In a small unmanned aircraft, a packed parachute of 480 g, 228 mm long and up to 92 mm wide, needs a floor to lie on, and the thin side walls of its bay need to be held at their spacing. Measured aft from the front bulkhead's rear face, the tail cone's end wall stands at 257.4 mm; the side walls' inner faces are 47 mm from the centre line at 0, 42 mm at 223 mm and 37 mm at 245.5 mm, where the walls end, and all four neighbours can be bonded or slotted. A 10 g landing presses the pack down with 47 N, the bay can get damp, and 100 are needed a year.

The load is small and the outline is flat, so I want the lightest sheet that glues well: 3 mm plywood, laser-cut and varnished against damp. The edges follow the side walls, which are bonded along them.

Two tabs at each end, 22 mm wide and 3 mm long, enter slots in the bulkhead and the tail cone. They fix the height while the glue cures, so no jig is needed.

Three windows of 62 × 50 mm take out about 40% of the sheet. The cross strips left between them are 20 mm wide. If one carries a third of the 47 N over 88 mm, the stress is (16 × 88/8)/(20 × 3²/6) = 6 MPa, which plywood bears easily. The windows' corners are rounded by about 5.5 mm, so cracks have no sharp place to start.

CAD program (CadQuery, mm):

```python
"""Parachute floor. x runs aft from the aircraft's nose: the front bulkhead's rear face is at x = 827. z = 0 is the sheet's mid-plane."""

import cadquery as cq

RIGHT = 1
LEFT = -1
PLY = 3  # thickness of this sheet and of the bulkheads
FRAME_X = (247, 385, 468.5, 586.5, 825.5)  # bulkheads
BAY_LINE = ((FRAME_X[4] + PLY / 2, 47), (1050, 42), (1084.4, 34.5))
TAB = 22
TAB_Y = 14


def steps(a, b, count):
    return [a + (b - a) * k / count for k in range(count + 1)]


edge = BAY_LINE
windows = [(x, 0) for x in steps(872, 1036, 2)]
length, width = 62, 50

x0, x1 = edge[0][0], edge[-1][0]
floor = (
    cq.Workplane("XY")
    .polyline([(x, -y) for x, y in edge] + list(edge[::-1]))
    .close()
    .extrude(PLY / 2, both=True)
)
tabs = (
    cq.Workplane("XY")
    .pushPoints([((x0 + x1) / 2, s * TAB_Y) for s in (RIGHT, LEFT)])
    .box(x1 - x0 + 2 * PLY, TAB, PLY)
)
openings = (
    cq.Workplane("XY")
    .pushPoints(windows)
    .box(length, width, PLY)
    .edges("|Z")
    .fillet(min(length, width) / 9)
)

result = floor.union(tabs).cut(openings)
```
